When a wafer pod is set down, its base pushes this button into a sensor housing, where the button cuts a light beam. Heights are from the housing's underside, radii from the button's axis.

- Guide: a 14.3 mm bore through the roof, from 16 to 20 mm. Its lower end is the upper stop.
- Lower stop: two wings with tops at 9.5 mm, 2.4 mm wide, reaching out to radii of 6.9 and 8.9 mm. Stroke: 5 mm.
- Spring: 7.6 mm outside, its upper end at 29 mm with the button up; at most 2.5 N.
- Light passes a 1.5 mm wide slit, whose lower end is at 6.5 mm, across a 4 mm bore on the axis. It must be cut after 1.4 mm of travel.
- A seated pod's base lies at 26.9 to 28.9 mm.
- A hand may press with 250 N.
- It slides dry in a cleanroom and is wiped with alcohol and water.
- 1200 a year.

One moulding does four jobs: it meets the pod, slides, holds the spring and cuts the light. Acetal slides dry against the housing and is kind to the pod's base.

The top stands at 31 mm, so a seated pod presses it by 2.1 to 4.1 mm, between the switching point and the stop. Its edge is rounded by 2 mm.

The body is a cap, 14 mm across with 2 mm walls, and the spring sits inside it. From its roof a 3.4 mm stem hangs down to 7.9 mm, 1.4 mm above the slit's lower end, so the light is fully cut after that travel. The tip is still 3 mm thick, twice the slit's width.

A 17 mm collar, 1.5 mm thick, meets both stops. Pressed by a hand, it bears on about 13 mm² of the wings: 250 / 13 = 19 MPa, against about 65 for acetal.

The mould parts under the collar and is gated on its rim, away from the sliding face. Cap and stem taper by half a degree to release.

The part in build123d (millimetres):

```python
"""Button. A hollow cap over the spring; its stem is the vane that breaks the beam."""

from math import radians, tan
from build123d import *

SKIN = 2
DRAFT = 1
BUTTON_D = 14
BUTTON_TOP = 31
TRIP = 1.4
SLIT_Z = 6.5
COLLAR_D = 17
COLLAR_Z = 14.5
COLLAR_T = 1.5
STEM_D = 3.4
STEM_Z = SLIT_Z + TRIP
UP = (Align.CENTER, Align.CENTER, Align.MIN)


def facing(origin, way):
    """A place on a face, with z along its outward normal."""
    return Plane(origin, z_dir=way).location


def slope(height, angle=DRAFT):
    return height * tan(radians(angle))


def drafted(places, diameter, start, end, angle=DRAFT):
    """Round bosses or core pins that narrow from the height start to the height end."""
    with BuildPart() as cones:
        with Locations(*[facing((x, y, start), (0, 0, end - start)) for x, y in places]):
            Cone(diameter / 2, diameter / 2 - slope(abs(end - start), angle), abs(end - start), align=UP)
    return cones.part


axis, roof = [(0, 0)], BUTTON_TOP - SKIN
with BuildPart() as button:
    add(drafted(axis, BUTTON_D, COLLAR_Z + COLLAR_T, BUTTON_TOP, DRAFT / 2))
    fillet(button.edges().group_by(Axis.Z)[-1], SKIN)
    with Locations((0, 0, COLLAR_Z)):
        Cylinder(COLLAR_D / 2, COLLAR_T, align=UP)
    add(drafted(axis, BUTTON_D - 2 * SKIN, COLLAR_Z, roof, DRAFT / 2), mode=Mode.SUBTRACT)
    add(drafted(axis, STEM_D, roof, STEM_Z, DRAFT / 2))

result = button.part
```
